A coloured film gives a control panel its face, under a second, clear film that closes everything against spray. The appliance is made 3,000 times a year.

From the panel's centre, x right, y up, in mm:
- Carrier: a flat ABS face of 192 × 96. It has slots at x = ±83.8 to ±86.2, as far as y = ±29.5, which must not show.
- Six round-ended silicone keys of 14 × 8, at (±68, −27), (±41, −27) and (±68, −6). Their tops stand 0.25 above the carrier and move by 0.35.
- Display glass, 83.2 × 37.2 at (0, 12), also 0.25 above the carrier.
- Infrared receiver at (−15, −27), behind a 5 mm hole.
- The clear film, 0.125 thick, must lie flat over all of this and still give way over each key.

Keys and glass stand 0.25 mm proud, so a 0.25 mm film brings the whole face level and the clear film lies flat on it. Polyester takes print and adhesive well, and a steel-rule die cuts such a simple outline cheaply at this volume.

- The outline is 180 × 88 mm with 3 mm corners. It covers the carrier's slots with 3.8 mm to spare and leaves a 6 mm margin of carrier at the sides.
- The openings round the keys are 20 × 14 mm, 3 mm larger than the keys on every side. If they fitted closely, the clear film would be stuck down right beside the key and could hardly bend. This way it has a free border to flex in.
- Between neighbouring key openings 7 mm of film remains, enough to hold the adhesive.
- The display's window is 84 × 38 mm, and the receiver gets a 5 mm hole.

CAD program (CadQuery, mm):

```python
"""Overlay."""

import cadquery as cq

OVERLAY_SIZE = (180, 88)
FILM_T = 0.25
SCREEN_SIZE = (84, 38)
SCREEN_Y = 12
KEY_SIZE, KEYS = (14, 8), [(side * x, y) for side in (-1, 1) for x, y in ((68, -27), (41, -27), (68, -6))]
EYE_AT, EYE_D = (-15, -27), 5  # window of the remote control's receiver

film = cq.Workplane("XY").rect(*OVERLAY_SIZE).extrude(FILM_T).edges("|Z").fillet(3)
screen = cq.Workplane("XY").center(0, SCREEN_Y).rect(*SCREEN_SIZE).extrude(FILM_T).edges("|Z").fillet(2)
keys = (
    cq.Workplane("XY")
    .pushPoints(KEYS)
    .slot2D(KEY_SIZE[0] + 6, KEY_SIZE[1] + 6)  # room for the film over it to flex
    .extrude(FILM_T)
)
eye = cq.Workplane("XY").center(*EYE_AT).circle(EYE_D / 2).extrude(FILM_T)

result = film.cut(screen).cut(keys).cut(eye)
```
